A delivery robot's body has an upright wall on each side that carries a wheel drive and ties the cross members together. One pattern should serve both sides. 40 a year.

Datum: x forward from the body's middle, z up from the road.
- Drive: 64 mm spigot at (148, 137.5), six M6 on an 80 mm circle.
- Ten 30 x 30 members with M8 end threads: z 170 at x -210, -150, -38; z 222 at -210, 100, 210; z 345 at -210, -45, 100, 210. Each has a 4 mm pin 11.6 ahead of and below its centre.
- Floor rail: M6 at z 81, x -150, -50, 55.
- Cover panels: M4 from above at x ±135, z 360; M4 from the side at (62, 175).
- Room: floor at z 66; x ±190 there, ±240 from z 115 up.
- Load at the tyre, 76 mm outboard: 810 N up with 220 N sideways at the road.
- Keep it light; damp air.

The wall is a flat pattern of holes, so I laser cut it from 8 mm aluminium 6061-T6 and then machine the bore, the small holes and the threads. It is 450 mm long and runs from z 66 to 360, with its lower corners cut back to follow the room at the floor.

The wheel load bends the plate hardest at the members on z 222: 810 x 0.076 + 220 x 0.222 = 110 N m. The net width there is 131 mm, which gives 79 MPa. A 5 mm plate would see about 200 MPa. The 8 mm also leaves 2 mm on each side of the M4 threads in the top edge.

Four windows with 12 mm corners take out about 0.85 kg. The drive bore is 64.05 mm and chamfered 0.5 on both faces, so the spigot can enter from either side and one pattern fits left and right.

The model, in build123d:

```python
"""Side frame."""

import math
from functools import cache
from build123d import *

def sin(a):
    return math.sin(math.radians(a))


def cos(a):
    return math.cos(math.radians(a))


def circle(d, angles, x=0, y=0):
    """Points on a circle of diameter d."""
    return [(x + d / 2 * cos(a), y + d / 2 * sin(a)) for a in angles]


WHEEL_D = 275
AXLE_X, AXLE_Z = 148, WHEEL_D / 2
SHELL_BOTTOM = 62
PROFILE = 30
CORNER_PITCH = 23.2
FLOOR_T = 4
SIDE_T = 8
FLOOR_TOP = SHELL_BOTTOM + FLOOR_T
FRAME_TOP = 360
FRAME_END = 225
CASTER_X = -180
CASTER_H = 155
CASTER_HOLES = (60, 80)
TOP_Z, MID_Z, LOW_Z = FRAME_TOP - PROFILE / 2, 222, CASTER_H + PROFILE / 2
END_X = FRAME_END - PROFILE / 2
MOTOR_BEAM_X = 100
SOCKET_BEAM_X = -45
CASTER_BEAMS = [(CASTER_X + s * CASTER_HOLES[0] / 2, LOW_Z) for s in (-1, 1)]
TRAY_BEAMS = [CASTER_BEAMS[1], (-38, LOW_Z)]
MID_BEAMS = [(x, MID_Z) for x in (-END_X, MOTOR_BEAM_X, END_X)]
TOP_BEAMS = [(x, TOP_Z) for x in (-END_X, SOCKET_BEAM_X, MOTOR_BEAM_X, END_X)]
BEAMS = CASTER_BEAMS + TRAY_BEAMS[1:] + MID_BEAMS + TOP_BEAMS
RAIL_Z = FLOOR_TOP + PROFILE / 2
RAIL_SCREW_X = (-150, -50, 55)
SIDE_FOOT_X, SIDE_KNEE_Z = 180, 115
SIDE_WINDOWS = [(-185, -62, 198, 315), (-28, 76, 198, 315), (124, 188, 250, 315), (-150, 55, 104, 146)]
SIDE_EARS = (-135, 135)
ARCH_SCREW = (62, 175)
EAR_THREAD = 10
HOUSING_PCD = 80
SIX = range(0, 360, 60)
SPINDLE_PILOT = 64
LEAD_IN = 0.5
PITCH = {3: 0.5, 4: 0.7, 5: 0.8, 6: 1, 8: 1.25}
CLEAR = {3: 3.4, 4: 4.5, 5: 5.5, 6: 6.6, 8: 9}
DOWN = (Align.CENTER, Align.CENTER, Align.MAX)


def at(point, way=(0, 0, 1), x=None):
    """A place whose z points along way."""
    return Plane(point, x_dir=x or ((0, 1, 0) if abs(way[0]) > 0.9 else (1, 0, 0)), z_dir=way).location


def on_face(z, spots, down=False):
    return [at((x, y, z), (0, 0, -1 if down else 1)) for x, y in spots]


def drill(places, d, depth):
    """Flat-ended holes that go down from each place."""
    with Locations(*places):
        Cylinder(d / 2, depth, align=DOWN, mode=Mode.SUBTRACT)


def drill_depth(size, depth):
    """How deep the tap drill goes for a blind thread."""
    return depth + 3 * PITCH[size]


def tap(places, size, depth):
    """Blind tapped holes that go down from each place."""
    drill(places, size, depth)
    drill(places, size - PITCH[size], drill_depth(size, depth))


def lead_ins(places, d):
    """Chamfers on the mouths of holes that go down from each place."""
    with Locations(*places):
        Cone(d / 2, d / 2 + LEAD_IN, LEAD_IN, align=DOWN, mode=Mode.SUBTRACT)


def holes(spots, d):
    with Locations(*spots):
        Circle(d / 2, mode=Mode.SUBTRACT)


def panel_outline(x0, x1, y0, y1, corner, mode=Mode.ADD):
    with Locations(((x0 + x1) / 2, (y0 + y1) / 2)):
        RectangleRounded(x1 - x0, y1 - y0, corner, mode=mode)


def beam_pin_spots():
    return [(x + CORNER_PITCH / 2, z - CORNER_PITCH / 2) for x, z in BEAMS]


@cache
def make_side_frame():
    """Drawn flat: x along the robot, y up."""
    half = [(SIDE_FOOT_X, FLOOR_TOP), (FRAME_END, SIDE_KNEE_Z), (FRAME_END, FRAME_TOP)]
    with BuildPart() as frame:
        with BuildSketch() as outline:
            Polygon(*half, *[(-x, z) for x, z in half[::-1]], align=None)
            fillet(outline.vertices(), 6)
            for window in SIDE_WINDOWS:
                panel_outline(*window, 12, Mode.SUBTRACT)
            holes([(AXLE_X, AXLE_Z)], SPINDLE_PILOT + 0.05)
            holes(circle(HOUSING_PCD, SIX, AXLE_X, AXLE_Z) + [(x, RAIL_Z) for x in RAIL_SCREW_X], CLEAR[6])
            holes(BEAMS, CLEAR[8])
            holes(beam_pin_spots() + [ARCH_SCREW], 4)
        extrude(amount=SIDE_T)
        tap([at((x, FRAME_TOP, SIDE_T / 2), (0, 1, 0)) for x in SIDE_EARS], 4, EAR_THREAD)
        lead_ins(on_face(SIDE_T, [(AXLE_X, AXLE_Z)]) + on_face(0, [(AXLE_X, AXLE_Z)], down=True), SPINDLE_PILOT + 0.05)
    return frame.part


result = make_side_frame()
```
